- This wall closes either end of a mobile robot's sheet-metal tub and carries a wheel axle. One design must serve both ends: 40 a year.
- Datum: floor on the robot's centreline; x across, z up, depth from the outer face.
- Tub: inner faces at x = ±162, floor at z = 38, top at z = 145, inside bends of 4 mm radius. Its M5 screws enter 6 mm behind the outer face: from below at x = ±50 and ±110, from the sides at z = 65 and 118.
- Axle mount, outside, centred at x = 0, z = 70: a 36 mm spigot, which at one end of the robot is 13 mm long and must stand proud inside, and four M8 screws at ±18 across, ±20 up.
- Axle lock, inside, at one end only: four M5 screws at x = 26 and 98, z = 109 and 131. It pushes sideways with 2 kN.
- Cable grommets for 16 mm holes: (±79, 72) and (±150, 82).
- Axle load: 460 N, 82 mm outside the face.

The axle load bends the mount by 460 x 0.082 = 38 N m. Over screws 40 mm apart that is about 470 N for each of the upper or lower pair, which is little for M8.

The edge threads set the thickness more than strength does. At 12 mm, an M5 thread in the middle of the edge has 3.5 mm of metal on each side, and the 13 mm spigot still stands 1 mm proud.

I mill it from 6061 flat bar. The spigot's bore is reamed, because it fixes where the axle sits; the M8 holes are 9 mm across, for clearance. The lock's threads are blind from inside, so the outer face stays closed. The lower corners are rounded to 6 mm to clear the tub's bends.

Both ends get the same holes. Four unused threads cost less than a second part number.

The model, in CadQuery:

```python
"""End plate. It lies in XY: y is the brief's height above the floor, and z = 0 is the outer face, with the tub's inside toward -z."""

import cadquery as cq

SIDES = (-1, 1)
PITCH = {2.5: 0.45, 3: 0.5, 4: 0.7, 5: 0.8, 6: 1, 8: 1.25}
CLEAR = {2.5: 2.9, 3: 3.4, 4: 4.5, 5: 5.5, 6: 6.6, 8: 9}
TUB_HALF_WIDTH, TUB_FLOOR, TUB_TOP, TUB_SHEET, TUB_RADIUS = 165, 35, 145, 3, 4
END_PLATE = 12
WHEEL_R = 70
BRACKET_SCREWS, BRACKET_SPIGOT = (36, 40), 36
LEVER_ARM = 50
LOCK_MIDDLE, LOCK_SCREWS = 62, (72, 22)
LEAD_HOLES = [(side * x, z) for side in SIDES for x, z in ((79, 72), (150, 82))]


def corners(width, depth):
    return [(a * width / 2, b * depth / 2) for a in SIDES for b in SIDES]


def tapped(plane, points, m, depth):
    """Blind tapped holes that run along the plane's normal; the drill goes on under the thread."""
    mouths = cq.Workplane(plane).pushPoints(points)
    threads = mouths.circle(m / 2).extrude(depth)
    drills = mouths.circle((m - PITCH[m]) / 2).extrude(depth + 2.5 * PITCH[m])
    return threads.union(drills)


GROMMET_HOLE = 16
END_FLOOR_SCREWS, END_WALL_SCREWS = (-110, -50, 50, 110), (65, 118)
FLOOR_TOP = TUB_FLOOR + TUB_SHEET
END_HALF = TUB_HALF_WIDTH - TUB_SHEET

plate = (
    cq.Workplane("XY", origin=(0, (FLOOR_TOP + TUB_TOP) / 2, 0))
    .rect(2 * END_HALF, TUB_TOP - FLOOR_TOP)
    .extrude(-END_PLATE)
    .edges("|Z and <Y")
    .fillet(TUB_RADIUS + 2)
)

# bracket, pivot and leads
plate = (
    plate.faces(">Z")
    .workplane(origin=(0, 0, 0))
    .pushPoints([(x, WHEEL_R + y) for x, y in corners(*BRACKET_SCREWS)])
    .hole(CLEAR[8])
    .pushPoints([(0, WHEEL_R)])
    .cskHole(BRACKET_SPIGOT, BRACKET_SPIGOT + 1, 90)
    .pushPoints(LEAD_HOLES)
    .hole(GROMMET_HOLE)
)

# lock
lock_plane = cq.Plane((LOCK_MIDDLE, WHEEL_R + LEVER_ARM, -END_PLATE), (1, 0, 0), (0, 0, 1))
plate = plate.cut(tapped(lock_plane, corners(*LOCK_SCREWS), 5, 8.5))

# floor
floor_plane = cq.Plane((0, FLOOR_TOP, -END_PLATE / 2), (1, 0, 0), (0, 1, 0))
plate = plate.cut(tapped(floor_plane, [(x, 0) for x in END_FLOOR_SCREWS], 5, 12))

# walls
for side in SIDES:
    wall_plane = cq.Plane((side * END_HALF, 0, -END_PLATE / 2), (0, 1, 0), (-side, 0, 0))
    plate = plate.cut(tapped(wall_plane, [(y, 0) for y in END_WALL_SCREWS], 5, 12))

result = plate
```
